Six hundred motor housings a year are needed for the joints of a small robot arm. Depths are from the housing's front edge. A front cover enters with a spigot 48.46 mm in diameter and 4.7 mm long, with three conical dimples at depth 2.3 mm, 120 degrees apart. The rotor, 47.6 mm across, turns at 1800 rpm and reaches depth 20.3 mm. Its rear ball bearing, 12 mm outside and 2.5 mm wide, sits from 20.6 to 23.1 mm and carries only the rotor's weight and side pull. A driver board 47.5 mm across lies at 24.2 mm, held by two M2 screws 12.6 mm either side of centre; a lid closes the back at 27.5 mm. Five motor wires, up to 1.1 mm thick and 4.8 mm wide together, run back outside, and leads enter the board's edge. The bracket round the housing has a 54 mm bore.

The rotor's clearance depends on the bearing lying true to the spigot. I turn the 48.5 mm bore and the bearing seat in one chucking, from 6061, and mill the rest.

The shell is 53 mm outside, which leaves 0.5 mm to the bracket and a 2.25 mm wall. The rotor runs 0.45 mm clear of it. Three M2 set screws reach into the spigot's dimples, so no flange is needed.

A wall 1.6 mm thick carries the bearing in a central hub. Six windows, 8.4 mm across, lighten it, since the bearing load is small. Between them stand two posts that bring the board to its depth and give 3.6 mm of M2 thread.

The motor wires would stand proud of the gap to the bracket. A groove 6 mm wide and 1.4 mm deep takes them, with 0.85 mm of wall beneath. Notches 4 mm deep in the rear edge let the leads reach the board.

The model, in CadQuery:

```python
"""Housing. A tube with a spoked wall that holds the rear rotor bearing; the driver board lies behind the wall.
The front edge lies at z = -5.5, and depth runs from there toward -z."""

import math
import cadquery as cq

LEAD = 0.3  # lead-in on seats and spigots
MODULE_R = 26.5
SEAM_Z = -5.5
WALL_R = 24.25
SET_SCREW_Z, SET_SCREW_ANGLE = -7.8, 0
ROTOR_BEARING_RO = 6
ROTOR_BEARING_W = 2.5
ROTOR_LIP_R = 5.5
BULKHEAD_Z = (-26.1, -27.7, -29.2)
DRIVER_Z = -29.7
COVER_Z = -33
COVER_SCREW_R = 12.6
COVER_SCREW_ANGLE = 60
SCREW_D = 2
GROOVE_ANGLE = 315
GROOVE_W = 6
GROOVE_DEPTH = 1.4
NOTCH_Z = -29
POWER_ANGLE, BUS_ANGLES = 135, (14, 253)
NOTCHES = [(POWER_ANGLE, 10), (GROOVE_ANGLE, 10), (BUS_ANGLES[0], 8), (194, 8), (BUS_ANGLES[1], 7)]  # angle, width
PRESS = 0.01


def polar(r, angle):
    return r * math.cos(math.radians(angle)), r * math.sin(math.radians(angle))


def spread(count, start=0):
    return [start + 360 / count * k for k in range(count)]


ROTOR_SEAT_R = ROTOR_BEARING_RO - PRESS / 2
REAR_SEAT_Z = BULKHEAD_Z[0] - ROTOR_BEARING_W
HOUSING_OUTSIDE = [(MODULE_R - LEAD, SEAM_Z), (MODULE_R, SEAM_Z - LEAD), (MODULE_R, COVER_Z)]
HOUSING_BORE = [(WALL_R + LEAD, SEAM_Z), (WALL_R, SEAM_Z - LEAD), (WALL_R, BULKHEAD_Z[0]), (ROTOR_SEAT_R + LEAD, BULKHEAD_Z[0]), (ROTOR_SEAT_R, BULKHEAD_Z[0] - LEAD),
                (ROTOR_SEAT_R, REAR_SEAT_Z), (ROTOR_LIP_R, REAR_SEAT_Z), (ROTOR_LIP_R, BULKHEAD_Z[2])]
COVER_SCREWS = [polar(COVER_SCREW_R, a) for a in spread(2, COVER_SCREW_ANGLE)]

part = (
    cq.Workplane("XZ")
    .polyline(HOUSING_OUTSIDE + [(WALL_R, COVER_Z), (WALL_R, BULKHEAD_Z[1]), (7.5, BULKHEAD_Z[1]), (7.5, BULKHEAD_Z[2])] + HOUSING_BORE[::-1])
    .close()
    .revolve(360, (0, 0, 0), (0, 1, 0))
)

# posts under the driver board
posts = (
    cq.Workplane("XY", origin=(0, 0, BULKHEAD_Z[1]))
    .pushPoints(COVER_SCREWS)
    .circle(2.2)
    .extrude(DRIVER_Z - BULKHEAD_Z[1])
)
part = part.union(posts)

# windows between the spokes
windows = (
    cq.Workplane("XY", origin=(0, 0, BULKHEAD_Z[0]))
    .polarArray(16, COVER_SCREW_ANGLE + 30, 360, 6)
    .circle(4.2)
    .extrude(BULKHEAD_Z[1] - BULKHEAD_Z[0])
)
part = part.cut(windows)

for angle, width in NOTCHES:
    notch = (
        cq.Workplane("XY", origin=(0, 0, NOTCH_Z))
        .center(MODULE_R - 1, 0)
        .rect(6, width)
        .extrude(COVER_Z - NOTCH_Z)
    )
    part = part.cut(notch.rotate((0, 0, 0), (0, 0, 1), angle))

groove = (
    cq.Workplane("XY")
    .box(GROOVE_DEPTH + 1, GROOVE_W, SEAM_Z - COVER_Z, centered=(False, True, False))
    .translate((MODULE_R - GROOVE_DEPTH, 0, COVER_Z))
)
part = part.cut(groove.rotate((0, 0, 0), (0, 0, 1), GROOVE_ANGLE))

# tapped holes through the posts
post_holes = (
    cq.Workplane("XY", origin=(0, 0, BULKHEAD_Z[0]))
    .pushPoints(COVER_SCREWS)
    .circle(SCREW_D / 2)
    .extrude(DRIVER_Z - BULKHEAD_Z[0] - 0.3)
)
part = part.cut(post_holes)

# tapped holes for the set screws
for angle in spread(3, SET_SCREW_ANGLE):
    set_screw_hole = (
        cq.Workplane("YZ", origin=(WALL_R - 0.2, 0, SET_SCREW_Z))
        .circle(SCREW_D / 2)
        .extrude(MODULE_R - WALL_R + 0.5)
    )
    part = part.cut(set_screw_hole.rotate((0, 0, 0), (0, 0, 1), angle))

result = part
```
